A crawler's towing cable plugs into this block, which tilts in a fork and passes 880 N and six wires. From the pivot's axis and the middle plane, the fork's ears stand 16.1 mm to each side and its plate 15.5 mm ahead, where the block must stop when 15 degrees down; hollow 13.94 mm pins reach in to 6 mm from the middle, each in a 14 x 16 x 5 bush with a 1 mm flange and with an 11.5 x 1.5 O-ring at 8.5 mm. Behind the pivot, a 14 x 5 contact insert with a 2 mm lug has its face at 17 mm, the plug's 18 mm nose reaches that face, its flange seats at 25 mm with a 4.6 mm wide key of 14 mm radius at 45 degrees, and its M24 x 1 nut has a shoulder at 35.5 mm. It works in sewage; 400 are needed yearly.

The ears leave 32.2 mm; less two flanges and 0.1 mm of play each side, the block is 30 mm wide. I make it 30 mm high too, which leaves nearly 3 mm of wall round most of the M24 thread.

The bushes sit in 16 mm seats. Between them the bore is 14.2 mm, so the pins touch only the bushes, while the O-rings seal in that bore. The flange stands outside the seat, so each bush bears on 4 mm: 440 / (14 x 4) = 7.9 MPa, fit for a polymer.

The key's way reaches a radius of 14.4 mm. At 45 degrees it runs into a corner of the block; straight up or sideways it would leave 0.6 mm.

The nose is round at 15 mm and clears the plate by 0.5 mm. The lower edge of a flat below it lands on the plate at 15 degrees. A 9 mm way takes the wires from the insert to the pivot.

Milled from solid 303 stainless, it has no joint that could leak. A shallow groove runs round it near the rear.

The model, in build123d:

```python
"""Swivel."""

from math import cos, radians, sin
from build123d import *

SIDES = (-1, 1)  # right, left
FINE = 1  # pitch of all threads from M8 up
LEAD_IN = 0.4
INSERT_D, INSERT_L = 14, 5  # six-way contact inserts
NOTCH_R, NOTCH_D, NOTCH_L = 6.8, 2, 1.5  # for the lug that clocks an insert
HULL_X = 128
TAIL_X = -147
TAIL_PLATE = 3.5
TONGUE_Y = 15
PIN_D = 14
SWIVEL_R = 15
SWIVEL_L = 35
SWIVEL_DROOP = 15
SEAM_S, SEAM_W, SEAM_DEPTH = 28, 0.5, 0.3
CONTACT_S = 17
PLUG_SEAT = 25
PIN_SEAL_D = 14.2
PLUG_KEY_W = 4.8
PLUG_KEY_R = 14
PLUG_KEY_ANGLE = 45
DOWN = (Align.CENTER, Align.CENTER, Align.MAX)
CUT = Mode.SUBTRACT


def on_side(s, x=0, y=0, z=0):
    return Pos(x, s * y, z) * Rot(-90 * s, 0, 0)


def aft(x=0, y=0, z=0):
    return Pos(x, y, z) * Rot(0, 0, 180) * Plane.YZ.location


def circle_of(radius, count, start=0):
    return [(radius * cos(a), radius * sin(a)) for a in (radians(start + 360 * k / count) for k in range(count))]


def drilled(d, depth):
    Cylinder(d / 2, depth, align=DOWN, mode=CUT)


def seat(d, depth):
    """A bore with a lead-in."""
    drilled(d, depth)
    Cone(d / 2, d / 2 + LEAD_IN, LEAD_IN, align=DOWN, mode=CUT)


def insert_notch():
    """Takes the lug of a contact insert, on either side of the mating face."""
    with Locations((0, -NOTCH_R)):
        Cylinder(NOTCH_D / 2, 2 * NOTCH_L, mode=CUT)


def rounded(width, height, radius, grow=0, at=(0, 0)):
    with BuildSketch() as sketch:
        with Locations(at):
            RectangleRounded(width + 2 * grow, height + 2 * grow, radius + grow)
    return sketch.sketch


def slot(length, width, at=(0, 0), angle=0):
    with BuildSketch() as sketch:
        with Locations(at):
            SlotOverall(length, width, rotation=angle)
    return sketch.sketch


def cornered(*corners):
    """A polygon through (x, y) or (x, y, corner radius), anticlockwise."""
    with BuildSketch() as sketch:
        Polygon(*[c[:2] for c in corners], align=None)
        for x, y, radius in (c for c in corners if len(c) == 3):
            fillet(sketch.vertices().sort_by_distance((x, y, 0))[0], radius)
    return sketch.sketch


def bevelled(half, bottom, top, upper, lower):
    """A box section with bevelled upper and lower corners."""
    right = [(half - lower, bottom), (half, bottom + lower)] if lower else [(half, bottom)]
    right += [(half, top - upper), (half - upper, top)]
    return cornered(*right, *[(-y, z) for y, z in reversed(right)])


def plug_key(grow=0):
    """The tether plug's key, seen from the cable's side; grown, its way in the swivel."""
    length = PLUG_KEY_R + 4 * grow
    return slot(length, PLUG_KEY_W - 0.2 + 2 * grow, circle_of(length / 2, 1, PLUG_KEY_ANGLE)[0], PLUG_KEY_ANGLE)


def tongue_bores(x, z):
    """A tongue's seal bore and its two bush seats."""
    with Locations(*[on_side(s, x, TONGUE_Y, z) for s in SIDES]):
        seat(PIN_D + 2, 4)
        with Locations((0, 0, -4)):
            seat(PIN_SEAL_D, TONGUE_Y - 4)


droop = radians(SWIVEL_DROOP)
heel = (-HULL_X - TAIL_PLATE - TAIL_X - SWIVEL_R * sin(droop)) / cos(droop)  # stops on the fork's plate
with BuildPart() as block:
    with BuildSketch(Plane.XZ):
        with BuildLine():
            toe = (SWIVEL_R * cos(droop), -SWIVEL_R * sin(droop))
            Polyline((0, SWIVEL_R), (-SWIVEL_L, SWIVEL_R), (-SWIVEL_L, -SWIVEL_R), (heel, -SWIVEL_R), toe)
            ThreePointArc(toe, (SWIVEL_R, 0), (0, SWIVEL_R))
        make_face()
    extrude(amount=TONGUE_Y, both=True)
    chamfer(block.faces().filter_by(Axis.Y).edges(), 2)
    neck = bevelled(TONGUE_Y - SEAM_DEPTH, SEAM_DEPTH - SWIVEL_R, SWIVEL_R - SEAM_DEPTH, 2, 2)
    extrude(Plane.YZ.offset(-SEAM_S) * (rounded(2 * TONGUE_Y, 2 * SWIVEL_R, 1, 1) - neck), SEAM_W, mode=CUT)
    tongue_bores(0, 0)
    with Locations(aft(-SWIVEL_L)):
        drilled(24, 8.4)  # M24 x 1 for the plug's nut
        drilled(24 - FINE, SWIVEL_L - PLUG_SEAT)
        drilled(INSERT_D, SWIVEL_L - CONTACT_S + INSERT_L)
        drilled(9, SWIVEL_L)
    with Locations(aft(-PLUG_SEAT)):
        seat(18, PLUG_SEAT - CONTACT_S)
    with Locations(aft(-CONTACT_S)):
        insert_notch()
    extrude(Plane(aft(-PLUG_SEAT)) * plug_key(0.1), SWIVEL_L - PLUG_SEAT, mode=CUT)

result = block.part
```
